- Carries the driving camera beside the shoulder of a robot's arm.
- Datum: middle of the turret's flat front face at the height of the shoulder axis; x down, y to the left.
- The face covers x 0 to 79 and y ±28, with M4 threads, 9 mm deep, at (75, −6) and (75, 8).
- Camera: axis at (19, 77), looking forward. It has an M20 × 1 nose 7 mm long, a body 38 mm in diameter and 58 mm long behind it, and weighs 130 g.
- The arm swings up from level in front of the face. Keep y below 55 clear wherever x is less than 30.
- The turret turns about an upright axis 106 mm behind the face. From x 44 down, a track passes 141 mm from that axis.
- Shocks of 10 g while driving; outdoors.
- 60 a year.

The arm bars the straight way from the turret to the camera, so the bracket goes round below it. It is a flat L, laser-cut from 6.35 mm 6061-T6 plate, and needs no bend.

A strip 13 mm high runs to the left along x 68 to 81, far under the arm. It then rises into a field 42 mm wide round the camera, whose inner edge at y 56 stays just outside the arm's space. The plate's thickness suits the 7 mm nose, which screws into an M20 × 1 thread.

A 10 g shock puts 0.13 × 98 = 13 N on the camera, 49 mm beyond the turret's edge. Fore and aft, the strip's weak way, that gives 13 × 49 × 6 / (13 × 6.35²) = 7 MPa, so strength is no concern. Two M4 screws keep the strip from turning.

The field's lower corner is cut back for the track. A plain slant from (40, 98) to (81, 77) would reach 148 mm from the turret's axis and strike the track, which passes at 141 mm. So the edge runs straight from (26, 98) to (44, 80) and on to (81, 77). From x 44 down it reaches √(80² + 112.35²) = 138 mm, which clears the track by 3 mm, and the camera's body still bears on the plate all round.

CAD program (FreeCAD, mm):

```python
"""Camera bracket. X points down and Y to the left."""

import FreeCAD as App
import Part
from FreeCAD import Vector
from math import sin, tan

DECK = 6.35
CLEAR = {2.5: 2.9, 3: 3.4, 4: 4.5, 5: 5.5, 6: 6.6, 8: 9}
DRIVE_CAMERA_AT, CAMERA_BRACKET_SCREWS = (19, 77), [(75, -6), (75, 8)]


def outline(*corners):
    """A face through corners (x, y, fillet radius), anticlockwise."""
    points = [Vector(x, y, 0) for x, y, r in corners]
    arcs = []
    for k, (x, y, r) in enumerate(corners):
        here = points[k]
        back = (points[k - 1] - here).normalize()
        on = (points[(k + 1) % len(points)] - here).normalize()
        half = back.getAngle(on) / 2
        inward = (back + on).normalize()
        reach = r / tan(half)
        arcs.append((here + back * reach, here + inward * (r / sin(half) - r), here + on * reach))
    edges = []
    for k, (start, middle, end) in enumerate(arcs):
        edges.append(Part.Arc(start, middle, end).toShape())
        edges.append(Part.LineSegment(end, arcs[(k + 1) % len(arcs)][0]).toShape())
    return Part.Face(Part.Wire(edges))


x, y = DRIVE_CAMERA_AT
# The lower corner is cut back to pass the track as the turret turns
bracket = outline((81, -13, 3), (81, y, 10), (x + 25, y + 3, 6), (x + 7, y + 21, 6), (x - 21, y + 21, 6), (x - 21, y - 21, 6), (68, y - 21, 6), (68, -13, 3)).extrude(Vector(0, 0, DECK))
bracket = bracket.cut(Part.makeCylinder(20 / 2, DECK, Vector(x, y, 0)))
for sx, sy in CAMERA_BRACKET_SCREWS:
    bracket = bracket.cut(Part.makeCylinder(CLEAR[4] / 2, DECK, Vector(sx, sy, 0)))

result = bracket
Part.show(result)
```
